- Two of these hold a fan against a stack of cooling fins, one on each side. A technician fits and frees them by finger.
- Datum: the stack's centre line at the fan's mid-height; x toward the fan, y toward this side.
- Stack: faces at x = 24.3 and y = 62.5, made of 0.4 mm plates 2 mm apart. Its side has a groove at x = 13.2 to 17, 4 mm deep, undercut by 1 mm on the fan's side.
- Fan with its rubber pads: x = 24.3 to 51.3, out to y = 61. It has 4.4 mm holes at y = 52.5, 52.5 mm above and below mid-height, open at its outer face.
- Pull on the fan: 3 to 20 N a clip. Finger force: under 30 N.
- Room: up to y = 75.
- Four in each cooler, 80,000 a year.

One piece of wire can be hook, spring and handle at once, so the clip is 1.2 mm stainless 301 spring wire, bent on a CNC former to one centre-line radius of 1.8 mm.

Both ends hook into the fan's corner holes and reach about 10 mm in from the pads' outer face. From there the wire runs round the fan's edge and slants along the fan's side to 24 mm above and below mid-height. These long arms are the spring. Two short straights then drop into the groove, where the undercut keeps them from slipping out; each bears on two or three plates.

Between them the wire stands out as a finger loop at y = 68, about 5 mm clear of the fins. Pulling it lifts both straights out together.

The wire is formed bent further than it sits, so it keeps pulling. I estimate 10 N at a stress of 890 MPa, to be tested on first samples.

CAD program (FreeCAD, mm):

```python
"""Fan clip."""

import math

import FreeCAD as App
import Part
from FreeCAD import Vector

FIN_DEPTH = 48.6
FIN_WIDTH = 125
GROOVE_X = 17
GROOVE_DEPTH = 4
FAN = 120
FAN_T = 25
FAN_HOLES = 105
FAN_HOLE = 4.4
PAD_T = 1
FAN_Z = FAN / 2 + PAD_T
CLIP_D, CLIP_R, CLIP_KNEE, CLIP_GRIP, CLIP_HOOK, CLIP_ARM = 1.2, 1.8, 24, 15, 11, 10
CLIP_KNEE_X, CLIP_LOOP = 27, (13, -68)  # the finger loop stands off the fins


def clip_corners():
    """For the fan at +x, on the side at -y, about the fan's centre height."""
    r, hole = CLIP_D / 2, FAN_HOLES / 2
    face, side, seat = FIN_DEPTH / 2 + FAN_T + 2 * PAD_T + r, -FIN_WIDTH / 2 - 1.3, -FIN_WIDTH / 2 + GROOVE_DEPTH - r
    hook, catch = -hole - FAN_HOLE / 2 + r, GROOVE_X - r - 0.15
    half = [(face - CLIP_HOOK, hook, hole), (face, hook, hole), (face, -FAN_Z - r - 0.6, hole), (face - CLIP_ARM, -FAN_Z - r - 0.6, hole), (CLIP_KNEE_X, side, CLIP_KNEE),
            (catch - 1.3, side, CLIP_KNEE), (catch, seat, CLIP_KNEE), (catch, seat, CLIP_GRIP), (*CLIP_LOOP, CLIP_GRIP)]
    return half + [(x, y, -z) for x, y, z in reversed(half)]


def rounded_path(points, radius):
    """A wire through the points, with an arc of the radius at each inner corner."""
    edges, start = [], points[0]
    for before, corner, after in zip(points, points[1:], points[2:]):
        u, v = (before - corner).normalize(), (after - corner).normalize()
        half_angle = u.getAngle(v) / 2
        setback = radius / math.tan(half_angle)
        arc_start, arc_end = corner + u * setback, corner + v * setback
        arc_mid = corner + (u + v).normalize() * (radius / math.sin(half_angle) - radius)
        edges.append(Part.LineSegment(start, arc_start).toShape())
        edges.append(Part.Arc(arc_start, arc_mid, arc_end).toShape())
        start = arc_end
    edges.append(Part.LineSegment(start, points[-1]).toShape())
    return Part.Wire(edges)


corners = [Vector(*p) for p in clip_corners()]
radius = CLIP_R
d = CLIP_D

path = rounded_path(corners, radius)
profile = Part.Wire([Part.Circle(corners[0], corners[1] - corners[0], d / 2).toShape()])
rod = path.makePipeShell([profile], True, False, 1)

result = rod
Part.show(result)
```
